Hoses and cables leave a robot's torso at the bottom of each side and then swing with the legs. A holder must keep that movement from the fittings above.

- Datum: the frame's flat side plate is x = 0, with x outward; y = 0 is its middle, with y rearward. Everything runs vertically.
- Four water hoses, 8 mm, at x = 8 and y = 10, 28, 46 and 64.
- Two power cables, 8 mm, at x = 21 and y = 54 and 69.
- The plate has M3 threads at y = 19 and 37, 6 mm deep.
- Room in height on the plate: the heads of two M4 screws, 4 mm high at y = 0 and 60, end 4.5 mm below the threads' centres; a window in the plate starts 4 mm above them.
- Opening in the cover around it: x up to 30, y from -14 to 84.
- Hoses are laid before the holder is fixed. Cables are laid later and must come out without disturbing the hoses.
- Light pull only; outdoor air, some splashes.
- 40 a year, the same piece for both sides.

The two kinds of line are fitted at different times, so they enter from opposite sides. The hose seats open toward the plate: they snap in first, and the plate then shuts them. The cable seats open outward, so a cable can be changed with the holder in place, once the cover is off: its opening leaves only 3 mm beside the holder.

Every seat is 7.7 mm for an 8 mm line and grips by 0.3 mm. The mouths are 6.8 mm wide, so the line has to be pushed in and stays there.

The body is 27 × 77 × 8 mm. Both screws run between hoses, with 3.4 mm of wall on each side; their heads are sunk 13 mm, so an M3 × 20 reaches through the plate's thread. The lips are at least 4.6 mm thick at the root and hardly bend, so it is the line that gives at the mouths; PA12 takes the push without cracking. Printing it from powder needs no mould at 40 a year, and the side holes come free.

CAD program (FreeCAD, mm):

```python
"""Cable comb."""

import math
import FreeCAD as App
import Part
from FreeCAD import Vector

CLEARANCE = {2: 2.4, 2.5: 2.9, 3: 3.4, 4: 4.5, 5: 5.5, 6: 6.6}
COUNTERBORE = {2: 4.5, 2.5: 5.5, 3: 6.5, 4: 8, 5: 10, 6: 11}
HOSE_D = 8
PINCH = 0.3
COMB = (27, 78, 8)
COMB_SCREWS_Y = (19, 37)
COMB_HOSES, COMB_CABLES = [(8, y) for y in (10, 28, 46, 64)], [(21, 54), (21, 69)]  # out from the side plate, and back


def counterbore(shape, place, direction, m, depth, grip):
    """Room for a cap screw that grips the last millimetres of depth."""
    shape = shape.cut(Part.makeCylinder(CLEARANCE[m] / 2, depth, place, direction))
    if depth > grip:
        shape = shape.cut(Part.makeCylinder(COUNTERBORE[m] / 2, depth - grip, place, direction))
    return shape


def rounded(width, length, height, radius, corner):
    """A box with rounded upright edges."""
    box = Part.makeBox(width, length, height, corner)
    upright = [e for e in box.Edges if e.BoundBox.ZLength > height / 2]
    return box.makeFillet(radius, upright)


def snap_slot(x, y, mouth, height):
    """A round seat at x, y with a narrower way out to the mouth."""
    radius = (HOSE_D - PINCH) / 2
    half = HOSE_D / 2 - 0.6
    way = 1 if mouth > x else -1
    neck = x + way * math.sqrt(radius**2 - half**2)
    z = -height / 2
    a, b = Vector(neck, y - half, z), Vector(neck, y + half, z)
    c, d = Vector(mouth, y + half, z), Vector(mouth, y - half, z)
    seat = Part.Arc(a, Vector(x - way * radius, y, z), b).toShape()
    wire = Part.Wire([seat, Part.makeLine(b, c), Part.makeLine(c, d), Part.makeLine(d, a)])
    return Part.Face(wire).extrude(Vector(0, 0, height))


def make_cable_comb():
    """Grips a side's hoses and feeds where they leave the belly: the hoses snap in before it is screwed on, the feeds from outside."""
    width, length, height = COMB
    part = rounded(width, length - 1, height, 3, Vector(0, 1, -height / 2))
    for places, mouth in ((COMB_HOSES, 0), (COMB_CABLES, width)):
        for x, y in places:
            part = part.cut(snap_slot(x, y, mouth, height))
    for y in COMB_SCREWS_Y:
        part = counterbore(part, Vector(width, y, 0), Vector(-1, 0, 0), 3, width, 14)
    return part


result = make_cable_comb()
Part.show(result)
```
